- Job: one of two side walls of a housing that carries a swinging grinding spindle on a robot. 50 a year.
- Datum: top front corner, inner face. Positions are (back, down) in mm.
- Mounting plate on top: M6 at 16 and 124 back, 5 mm dowel at 70, all 6.5 from the inner face.
- Roof, 6 down: M6 at 31, 92, 153; 5 mm dowels at 52, 134.
- Floor, 168 down: M6 at 60, 150; dowels at 78, 132. Dowels slide in roof, floor and mounting plate.
- Axle 12 mm, held endwise by an M8 screw: (36, 38), 2.6 kN in a landing blow.
- Pivot insert, 16 mm body: (40, 141), 650 N.
- Cylinder pin 6 mm: (138, 69), 200 N.
- Stop post 14 mm, M6: (101.1, 163.7), 410 N.
- Access from outside to the end of an 8 mm pin: (137, 23.8).
- Air inlet G1/8: (158, 140).
- Sensor screws M4: (82, 104), (108, 104), adjustable 4 mm vertically.
- Landing blow through the roof: 1.2 kN. Grit outside.

The wall ties many axes together, so their positions matter more than strength. It is milled from 6061-T6 and anodised; the axle seat and all cross holes, except the stop post's counterbore, are cut from the inside in one set-up.

It is 13 mm thick. An M6 thread in the top edge then has 3.5 mm of metal on each side.

The axle sits in a blind 12 mm seat, 7 mm deep. The remaining 6 mm has an 8.4 mm hole, so the M8 screw pulls the axle against a floor. The axle's chamfered end bears there on a ring of only 46 mm². At the usual 25 N m the screw would pull about 16 kN, which is 340 MPa, and 6061-T6 yields at about 275. So this screw is tightened to 12 N m, which gives about 160 MPa, and is secured with thread locker. The pivot insert gets a reamed 16 mm hole through the full thickness.

The dowels slide in the neighbours, so they are tight here, in reamed 5 mm holes. The stop post stands in a 14 mm counterbore 2 mm deep, which takes its side load off the M6 screw. A 15 mm hole gives access to the pin's end. Left open it would let the grit in, so a ribbed polyethylene plug for a 15 mm hole is pushed in from outside once the pin is in. Its ribs grip the bore, whereas a snap-in plug for sheet metal couldn't catch behind a 13 mm wall. It is levered out by its head when the pin must be reached again. Two upright slots, 9 mm long and 4.5 wide, let the M4 screws move 5 mm, so the sensor is set from outside.

The model, in CadQuery:

```python
"""Far wall. The origin is in the middle of the housing, 55 mm inward from the brief's datum; x points forward, y outward and z up, so (back, down) is (-x, -z)."""

from math import cos, radians, sin, tan
import cadquery as cq

G18 = 9.73  # ISO 228 G1/8
PITCH = {3: 0.5, 4: 0.7, 5: 0.8, 6: 1, 7: 1, 8: 1.25, G18: 0.907, 10: 1.5, 12: 1, 16: 1.5, 24: 1}
TAP_DRILL = {3: 2.5, 4: 3.3, 5: 4.2, 6: 5, 7: 6, 8: 6.8, G18: 8.8, 10: 8.5, 12: 11, 16: 14.5, 24: 23}
CLEAR = {3: 3.4, 4: 4.5, 6: 6.6, 8: 9}
DRILL_POINT = 118
TAP_RUN_OUT, REAM_RUN_OUT, REAM_STOCK = 3, 2, 0.2  # pitches, mm, mm on the diameter
PRESS = 0.03
EDGE = 0.3  # lead-in chamfer
LINK_HEIGHT = 22
DROOP, SWING = 8, 10.5  # the links' slope on the lower stop, and their travel: 22 mm at the wheel
PIVOT_D = 12
SEAT_D = 16
CAGE_UPPER, CAGE_LOWER = (-112, 69), (-116, -34)  # pivots (x, z)
DOWEL_D = 5
DOWEL_DEPTH = 9


def swung(origin, along, above, angle):
    """The point that lies along and above a line which rises from origin at that angle."""
    a = radians(angle)
    return origin[0] + along * cos(a) - above * sin(a), origin[1] + along * sin(a) + above * cos(a)


WALL_T, HOUSING_HALF, CROSS_T = 13, 68, 12
HOUSING_INNER, WALL_Y = HOUSING_HALF - WALL_T, HOUSING_HALF - WALL_T / 2
WALL_FRONT, WALL_REAR, WALL_BOTTOM = -25, -192, -174
BROW_ROOT, BROW_RISE = -60, 12
MOUNT_SCREWS, MOUNT_DOWEL = (-16, -124), -70
MOUNT_SCREW_DEPTH = 17
UPPER_PIVOT = (-36, -38)
LOWER_PIVOT = (UPPER_PIVOT[0] + CAGE_LOWER[0] - CAGE_UPPER[0], UPPER_PIVOT[1] + CAGE_LOWER[1] - CAGE_UPPER[1])
ROOF_SCREWS = (-31, -92, -153)
ROOF_DOWELS = (-52, -134)
ROOF_Z = -CROSS_T / 2
FLOOR_SCREWS = (-60, -150)
FLOOR_DOWELS = (-78, -132)
FLOOR_Z = WALL_BOTTOM + CROSS_T / 2
AXLE_SEAT = 7
AXLE_HOLE = 8.4
ROD_ARM, ACCESS_D = 102, 15  # a ribbed push-in plug closes the access hole against grit
ROD_PIN = swung(UPPER_PIVOT, -ROD_ARM, 0, -DROOP)
TRUNNION = (-138, -69)
TRUNNION_D = 6
AIR_INLET = (-158, -140)
SLEEVE_D = 18
SLEEVE_ARM = 62
STOP_POST_D = 14
STOP_POST_SINK = 2
STOP_SLEEVE = swung(LOWER_PIVOT, -SLEEVE_ARM, -(LINK_HEIGHT + SLEEVE_D) / 2, SWING - DROOP)
SENSOR_X = -95
SHELF_TOP = -72
BRACKET_NUT_X = 13
BRACKET_NUT_Z = -32
BRACKET_SLOT = 9  # in the far wall, so that the sensor is set from outside
WALL_OUTLINE = [(0, 0), (WALL_REAR, 0), (WALL_REAR, WALL_BOTTOM), (WALL_FRONT, WALL_BOTTOM), (WALL_FRONT, BROW_ROOT), (0, BROW_ROOT + BROW_RISE)]
BROW_RADIUS = 7
WALL_SCREWS = [(x, FLOOR_Z) for x in FLOOR_SCREWS] + [(x, ROOF_Z) for x in ROOF_SCREWS]
WALL_DOWELS = [(x, FLOOR_Z) for x in FLOOR_DOWELS] + [(x, ROOF_Z) for x in ROOF_DOWELS]
BRACKET_SCREWS = [(SENSOR_X + s * BRACKET_NUT_X, SHELF_TOP + BRACKET_NUT_Z) for s in (-1, 1)]


def zx(*points):
    """Points (x, z) in the order of the ZX plane."""
    return [(z, x) for x, z in points]


def pilot_hole(diameter, depth, x):
    """The drilled hole that comes first, down from the wall's top; it ends in the drill's point."""
    r = diameter / 2
    return (
        cq.Workplane("XZ")
        .polyline([(0, 0), (r, 0), (r, -depth), (0, -depth - r / tan(radians(DRILL_POINT / 2)))])
        .close()
        .revolve(360, (0, 0, 0), (0, 1, 0))
        .translate((x, WALL_Y, 0))
    )


wall = (
    cq.Workplane("XZ", origin=(0, HOUSING_HALF, 0))
    .polyline(WALL_OUTLINE)
    .close()
    .extrude(WALL_T)
    .edges(cq.selectors.NearestToPointSelector((WALL_FRONT, WALL_Y, BROW_ROOT)))
    .fillet(BROW_RADIUS)
    .pushPoints(BRACKET_SCREWS)
    .slot2D(BRACKET_SLOT, CLEAR[4], 90)
    .cutBlind(WALL_T)
)

# holes from the outer face
wall = (
    wall.copyWorkplane(cq.Workplane("ZX", origin=(0, HOUSING_HALF, 0)))
    .pushPoints(zx(*WALL_SCREWS))
    .hole(CLEAR[6], WALL_T)
    .pushPoints(zx(*WALL_DOWELS))
    .cskHole(DOWEL_D, DOWEL_D + 2 * EDGE, 90, WALL_T)
    .pushPoints(zx(ROD_PIN))
    .hole(ACCESS_D, WALL_T)
    .pushPoints(zx(TRUNNION))
    .cskHole(TRUNNION_D - PRESS, TRUNNION_D - PRESS + 2 * EDGE, 90, WALL_T)
    .pushPoints(zx(LOWER_PIVOT))
    .cskHole(SEAT_D, SEAT_D + 2 * EDGE, 90, WALL_T)
    .pushPoints(zx(STOP_SLEEVE))
    .cboreHole(6, STOP_POST_D, STOP_POST_SINK, WALL_T)
    .pushPoints(zx(AIR_INLET))
    .hole(G18, WALL_T)
    .pushPoints(zx(UPPER_PIVOT))
    .hole(AXLE_HOLE, WALL_T)
)

# axle seat in the inner face
wall = (
    wall.copyWorkplane(cq.Workplane("XZ", origin=(0, HOUSING_INNER, 0)))
    .pushPoints([UPPER_PIVOT])
    .hole(PIVOT_D, AXLE_SEAT)
)

# mounting screws and dowel in the top
for x in MOUNT_SCREWS:
    wall = wall.cut(pilot_hole(TAP_DRILL[6], MOUNT_SCREW_DEPTH + TAP_RUN_OUT * PITCH[6], x))
wall = wall.cut(pilot_hole(DOWEL_D - REAM_STOCK, DOWEL_DEPTH + REAM_RUN_OUT, MOUNT_DOWEL))
wall = (
    wall.copyWorkplane(cq.Workplane("XY", origin=(0, WALL_Y, 0)))
    .pushPoints([(x, 0) for x in MOUNT_SCREWS])
    .hole(6, MOUNT_SCREW_DEPTH)
    .pushPoints([(MOUNT_DOWEL, 0)])
    .cskHole(DOWEL_D, DOWEL_D + 2 * EDGE, 90, DOWEL_DEPTH)
)

result = wall
```
